Seven cables run as one bundle through the turning base of a robot. They hang free for about 850 mm and are twisted by up to 165° either way. At each end of that length the bundle must be held, so that no twist or pull reaches the plugs.

A split rubber grommet, ø41 mm and 12 mm long, goes round the cables and has to be squeezed by about 1 mm in diameter. The cables are threaded through first; the grommet closes round them afterwards.

With the bundle's centre as datum, two posts with M6 threads stand at (−22, 48) and (−22, −48) mm. Their end faces are level and square to the bundle. At one end of the bundle they are 10 mm hexagons, at the other round, ø18 mm. The load is the cables' weight and their twist, millions of times. The place is dry and closed. 800 a year, two in each robot.

The grommet does the gripping; the metal only has to hold it round and fixed. A closed ring does that with one flat piece, and since the cables are threaded through before the grommet goes in, the ring needn't open.

Its bore is ø40 mm, which squeezes the ø41 grommet by the 1 mm asked for. The grommet is 12 mm long and the plate 4 mm thick, so 4 mm of rubber stand out on each side and keep the cables off the steel edge.

The ring is 8 mm wide at its narrowest. Straight flanks lead from it to two round ears, 9 mm in radius, over the posts. The outline is thus a rounded triangle with no thin arms that twist could flex. The ears' ø6.6 holes take M6 screws.

Laser-cut mild steel is ample for this load. Tumbling rounds the edges, since the grommet is pushed in past them, and the part is blackened.

The model, in CadQuery:

```python
"""Harness clamp. It holds a split grommet round the J1 bundle."""

import math
import cadquery as cq

CLEAR = {3: 3.4, 4: 4.5, 5: 5.5, 6: 6.6, 8: 9, 10: 11, 12: 13.5, 14: 15.5}


def polar(r, degrees, centre=(0, 0)):
    return centre[0] + r * math.cos(math.radians(degrees)), centre[1] + r * math.sin(math.radians(degrees))


CLAMP_SCREWS = [(-22, -48), (-22, 48)]
CLAMP_BORE = 40
THICKNESS = 4
RING_R = CLAMP_BORE / 2 + 8
EAR_R = 9

lower, upper = CLAMP_SCREWS
# the normal of the straight flank between the ring and the upper ear
flank = math.degrees(math.atan2(upper[1], upper[0]) - math.acos((RING_R - EAR_R) / math.hypot(*upper)))
middle = (flank + 180) / 2

result = (
    cq.Workplane("XY")
    .moveTo(*polar(RING_R, -flank))
    .threePointArc((RING_R, 0), polar(RING_R, flank))
    .lineTo(*polar(EAR_R, flank, upper))
    .threePointArc(polar(EAR_R, middle, upper), (upper[0] - EAR_R, upper[1]))
    .lineTo(lower[0] - EAR_R, lower[1])
    .threePointArc(polar(EAR_R, -middle, lower), polar(EAR_R, -flank, lower))
    .close()
    .moveTo(0, 0)
    .circle(CLAMP_BORE / 2)
    .pushPoints(CLAMP_SCREWS)
    .circle(CLEAR[6] / 2)
    .extrude(THICKNESS)
)
```
